The hub carries two folding blades on a drone motor. Datum: the motor's flat top, on the shaft's axis.

The 8 mm shaft stands 3 mm proud. Around it are four M3 threads at (±6, ±13). Each blade has a root 18 mm wide and 6.4 mm thick, with a round end, and turns on an 8 mm long bush held by an M5 bolt, 24 mm from the axis along x. A flat bar ties the two bolts together on top of the bushes, and an M3 screw holds its middle. The blades must fold back by about 90 degrees either way and stop there.

Top speed is 5600 rpm. A blade weighs 36 g with its centre of mass 130 mm out, so it pulls with 1.6 kN. Add 106 N of lift and 2.4 N m of torque. It works in wet spray, and imbalance shakes the whole arm. 1200 a year.

Blade pull decides this part, so I mill it from solid 6061-T6 in two set-ups. Its two halves are alike, for balance.

The arms are 18 mm wide and 6 mm thick, with an M5 thread through each end. Beside the thread 78 mm² remain: 21 MPa of tension if the top bar took none of the 1.6 kN. But the blade pulls nearly 7 mm above the arm's middle, so without the bar 11 N m would bend the arm too, and add about 140 MPa. These 160 MPa stay below the alloy's yield of 240 MPa, but only by a factor of 1.5, so the hub must never run without its bar.

A block 29 mm long and 14 mm high stands between the blades. The bar rests on it, level with the 8 mm bushes. It leaves 0.5 mm to the round blade ends, and its corners meet the blades' flanks just past 90 degrees, so the stop costs no extra piece.

Ears only 3 mm thick take the four M3 screws, whose heads stay below the swinging blades. Torque loads each screw with about 42 N.

Underneath, an 8.03 mm pilot, 4 mm deep, centres the hub on the shaft without touching its end.

The model, in CadQuery:

```python
"""Propeller hub."""

import cadquery as cq

LEAD_IN = 0.5
CLEAR = {3: 3.4, 4: 4.5, 5: 5.5}
SHAFT_D = 8
HUB_PIVOT, HUB_W, HUB_BAR, HUB_H, HUB_BLOCK, HUB_EARS, HUB_SCREW = 24, 18, 6, 14, 29, (22, 35, 3), (6, 13)
BOTH = (1, -1)


def four(x, y):
    return [(x, -y), (-x, -y), (-x, y), (x, y)]


def slab(size, radius):
    return cq.Workplane("XY").box(*size, centered=(True, True, False)).edges("|Z").fillet(radius)


HUB_SCREWS = four(*HUB_SCREW)
HUB_PILOT, HUB_PILOT_D = 4, SHAFT_D + 0.03


def make_propeller_hub():
    ears = (
        cq.Workplane("XY")
        .slot2D(2 * HUB_PIVOT + HUB_W, HUB_W)
        .extrude(HUB_EARS[2])
        .union(slab(HUB_EARS, 4))
        .edges("|Z")
        .filter(
            lambda e: abs(abs(e.Center().x) - HUB_EARS[0] / 2) < 0.01
            and abs(abs(e.Center().y) - HUB_W / 2) < 0.01
        )
        .fillet(3.5)
    )
    bar = cq.Workplane("XY").slot2D(2 * HUB_PIVOT + HUB_W, HUB_W).extrude(HUB_BAR)
    block = slab((HUB_BLOCK, HUB_W, HUB_H), 1)  # its corners stop the folded blades
    pilot = (
        cq.Workplane("XZ")
        .polyline([
            (0, 0),
            (HUB_PILOT_D / 2 + LEAD_IN, 0),
            (HUB_PILOT_D / 2, LEAD_IN),
            (HUB_PILOT_D / 2, HUB_PILOT),
            (0, HUB_PILOT),
        ])
        .close()
        .revolve(360, (0, 0), (0, 1))
    )
    return (
        ears.union(bar)
        .union(block)
        .cut(pilot)
        .faces(">Z")
        .workplane(origin=(0, 0, 0))
        .pushPoints(HUB_SCREWS)
        .hole(CLEAR[3])
        .pushPoints([(s * HUB_PIVOT, 0) for s in BOTH])
        .hole(5)  # M5 threads
        .pushPoints([(0, 0)])
        .hole(3)  # M3 thread
    )


result = make_propeller_hub()
```
